The hub is the turning end of a robot's microphone boom: it pivots in the ear, carries the boom's root and lets the microphone lead, under 1 mm thick, pass to the inside. Measured inward from its underside, which rests on an 11 mm washer with a 6.2 mm bore, the ear's bore is 6.25 mm wide and ends 5.1 mm in; washers and a spring follow, and a DIN 6799 size 5 clip, pushed inward by the spring, must be held 8.2 mm in. A collar on the ear, radii 5.7 to 6.85 mm, rises 2.3 mm past the underside and stops a block 6.9 mm wide after 60 degrees of swing. The root ends in a tenon 4.1 mm wide in the plane of the swing, 2.7 mm thick and 4.6 mm long, to be held radially. Someone may push the boom with 10 N, 22 mm from the axis. It should look like bright metal; 20,000 a year.

Pivot, stop block and socket all have to line up, so they are one piece: ABS, moulded with slides and chromed where it shows.

The cap is 16.6 mm across and 5.2 mm high with 1.2 mm walls. It is hollow, 4 mm deep, so the ear's collar fits inside with 0.25 mm round it. The block that stops against the collar is also the wall round the tenon's socket. The socket leaves 0.08 mm a side for glue and is 4.8 mm deep.

Three ribs and the block bear on the washer. The 6 mm pivot has a 5 mm groove, 0.85 mm wide, for the clip, and runs 1.6 mm past it. Its bore is about 2.4 to 2.7 mm, which passes the lead and leaves over 1.1 mm of wall at the groove.

The socket's walls above and below the tenon are under 1.2 mm. An outward push of 10 N loads them hardest, so that load goes to test.

The model, in build123d:

```python
"""Boom hub. Its underside lies at z = 2.3, z points outward along the pivot's axis, and the root's socket opens toward +x."""

import math
from build123d import *

DRAFT = 1  # degrees on walls
PIN_DRAFT = 0.7  # degrees on bosses, ribs and wells
EAR_T = 2.1
SLEEVE_END = -2.8
HUB_R, HUB_T = 8.3, 5.2
HUB_GAP = 0.2  # the hub runs on a washer, clear of the plating
HUB_WALL, HUB_BORE_R, HUB_RIB_R = 1.2, 1.3, 4.6
PIVOT_R = 3
WASHER_T = 0.8
WAVE_H = 0.8
CLIP_GROOVE_R = 2.5
CLIP_T = 0.7
CLIP_GROOVE_W = 0.85  # 0.1 over the standard, as it is moulded
CLIP_Z = SLEEVE_END - 2 * WASHER_T - WAVE_H - CLIP_T
PIVOT_END = CLIP_Z - 1.6
TENON_L, TENON_W, TENON_H, GLUE_GAP = 4.6, 2.7, 4.1, 0.08
SOCKET_W = TENON_H + 2 * HUB_WALL + 0.4  # the block round the tenon
UP = (Align.CENTER, Align.CENTER, Align.MIN)
DOWN = (Align.CENTER, Align.CENTER, Align.MAX)
FAR = 70  # a cut that runs right through


def lean(length, angle=DRAFT):
    return length * math.tan(math.radians(angle))


ROOT_AXIS_Z = EAR_T + HUB_GAP + HUB_T / 2


def post(radius, length, mode=Mode.ADD):
    """A drafted boss at each current location: radius at its tip, growing toward -z."""
    Cone(radius + lean(length, PIN_DRAFT), radius, length, align=DOWN, mode=mode)


def section(*points):
    """A polygon in the XZ plane, to be revolved."""
    with BuildSketch(Plane.XZ) as sketch:
        with BuildLine():
            Polyline(*points, close=True)
        make_face()
    return sketch.sketch


def root_socket():
    """The pocket for the root's tenon, and the slot that takes the lead on into the bore"""
    with BuildPart() as socket:
        with BuildSketch(Plane.YZ.offset(HUB_R - TENON_L - 0.2)):
            with Locations((0, ROOT_AXIS_Z)):
                Rectangle(TENON_H + 2 * GLUE_GAP, TENON_W + 2 * GLUE_GAP)
        extrude(amount=FAR / 2, taper=-PIN_DRAFT)
        with Locations((HUB_R / 2, 0, ROOT_AXIS_Z - 0.1)):
            Box(HUB_R, 1.6, TENON_W - 0.6)
    return socket.part


under, top, inner = EAR_T + HUB_GAP, EAR_T + HUB_GAP + HUB_T, HUB_R - HUB_WALL
with BuildPart() as room:  # cored out round the pivot, the root's socket and three ribs that bear on the washer
    with Locations((0, 0, top - HUB_WALL)):
        post(inner - 0.05, top - under - HUB_WALL)
    with BuildSketch(Plane.XY.offset(under)):
        Rectangle(HUB_R, SOCKET_W, align=(Align.MIN, Align.CENTER))
    extrude(amount=HUB_T, taper=-PIN_DRAFT, mode=Mode.SUBTRACT)
    with Locations(Location((0, 0, under), (180, 0, 0))):
        post(PIVOT_R + 0.05, HUB_T, Mode.SUBTRACT)
    for angle in (110, 180, 250):
        with BuildSketch(Plane.XY.offset(under)):
            Rectangle(HUB_RIB_R, 1, rotation=angle, align=(Align.MIN, Align.CENTER))
        extrude(amount=HUB_T, taper=-PIN_DRAFT, mode=Mode.SUBTRACT)
with BuildPart() as hub:
    with Locations((0, 0, under)):
        Cone(HUB_R, HUB_R - lean(top - under), top - under, align=UP)
    fillet(hub.edges().group_by(Axis.Z)[-1], 0.4)
    add(room.part, mode=Mode.SUBTRACT)
    # pivot with the groove of a DIN 6799 clip
    revolve(section((0, under), (PIVOT_R, under), (PIVOT_R, CLIP_Z + CLIP_GROOVE_W), (CLIP_GROOVE_R, CLIP_Z + CLIP_GROOVE_W), (CLIP_GROOVE_R, CLIP_Z), (PIVOT_R, CLIP_Z),
                    (PIVOT_R, PIVOT_END + 0.4), (PIVOT_R - 0.4, PIVOT_END), (0, PIVOT_END)), Axis.Z)
    with Locations((0, 0, top - HUB_WALL)):
        post(HUB_BORE_R - 0.1, top - PIVOT_END, Mode.SUBTRACT)
    add(root_socket(), mode=Mode.SUBTRACT)

result = hub.part
```
